The front of a desktop drive box, with no screws in sight, is needed 200 times a year. Take the middle of its lower rear edge as datum. Its back lies on 1.5 mm sheet tabs, through which M2.5 x 6 screws come from inside at x ±104.5, z 7 and 35.5. A cover surrounds it at the sides and top with an opening 221 mm wide and 41 mm high, rounded 2 mm in its upper corners, and the cover's edge is 9 mm in front of the datum. Two 19 mm push buttons sit at x -56 and 0, z 17, with nuts 22 mm across behind; one is a stop button that gets struck by hand. It is wiped with ethanol.

Hidden screws need blind threads from behind, and that sets the thickness. A 6 mm screw through 1.5 mm of sheet enters 4.5 mm. With thread run-out and drill point the hole is about 7 mm deep, so 8 mm of metal leaves about 1 mm in front of it. Sheet can't do this, and a plate is also stiff under a struck button.

It is milled from 6061 flat bar and anodised, which stands ethanol. At 220.6 x 40.8 mm it leaves 0.2 mm to the cover at the sides and top, and its upper corners have the cover's 2 mm radius. Its face lies 1 mm behind the cover's edge, so a small error in depth doesn't show.

The buttons go through 19.2 mm holes. The upper front edge has a 2 mm bevel.

CAD program (build123d, mm):

```python
"""Fascia."""

import math
from build123d import *

PITCH = {2: 0.4, 2.5: 0.45, 3: 0.5, 4: 0.7, 5: 0.8, 6: 1.0}
BOX_W = 225
BOX_H = 43
COVER_T = 2
BOX_GAP = 0.2
INNER_W, INNER_H = BOX_W - 2 * (COVER_T + BOX_GAP), BOX_H - COVER_T - BOX_GAP
FASCIA_T = 8
FASCIA_EDGE = 2
PANEL_SCREWS = [(x, z) for x in (-104.5, 104.5) for z in (7, 35.5)]
BUTTONS = (-56, 0)
BUTTON_Z = 17
BUTTON_D = 19
BACK = (0, 1, 0)
HANGING = (Align.CENTER, Align.CENTER, Align.MAX)
CUT = Mode.SUBTRACT


def facing(normal, *points):
    """Places on a face that looks along normal."""
    return Locations(*[Plane(p, z_dir=normal).location for p in points])


def drilled(d, depth, point=False):
    Cylinder(d / 2, depth, align=HANGING, mode=CUT)
    if point:
        with Locations((0, 0, -depth)):
            Cone(0, d / 2, d / 2 * math.tan(math.radians(31)), align=HANGING, mode=CUT)


def tapped(d, depth):
    """A blind thread with its core hole."""
    drilled(d, depth)
    drilled(d - PITCH[d], depth + 2.5 * PITCH[d], point=True)


def outline(plane, *corners):
    """A polygon on plane; a corner's third number is its radius."""
    if sum(a[0] * b[1] - a[1] * b[0] for a, b in zip(corners, corners[1:] + corners[:1])) < 0:
        corners = corners[::-1]
    with BuildSketch(plane) as sketch:
        Polygon(*[c[:2] for c in corners], align=None)
        for c in corners:
            if len(c) > 2:
                fillet(sketch.vertices().sort_by_distance((*c[:2], 0))[0], c[2])
    return sketch.sketch


def panel_outline(*lower_radius):
    w = INNER_W / 2
    return outline(Plane.XZ, (-w, 0, *lower_radius), (w, 0, *lower_radius), (w, INNER_H, COVER_T), (-w, INNER_H, COVER_T))


with BuildPart() as fascia:
    extrude(panel_outline(), FASCIA_T)
    edge = outline(Plane.YZ, (-FASCIA_T, INNER_H - FASCIA_EDGE), (FASCIA_EDGE - FASCIA_T, INNER_H), (-FASCIA_T, INNER_H))
    extrude(edge, INNER_W, both=True, mode=CUT)
    with facing(BACK, *[(x, 0, BUTTON_Z) for x in BUTTONS]):
        drilled(BUTTON_D + 0.2, FASCIA_T)
    with facing(BACK, *[(x, 0, z) for x, z in PANEL_SCREWS]):
        tapped(2.5, 5.3)

result = fascia.part
```
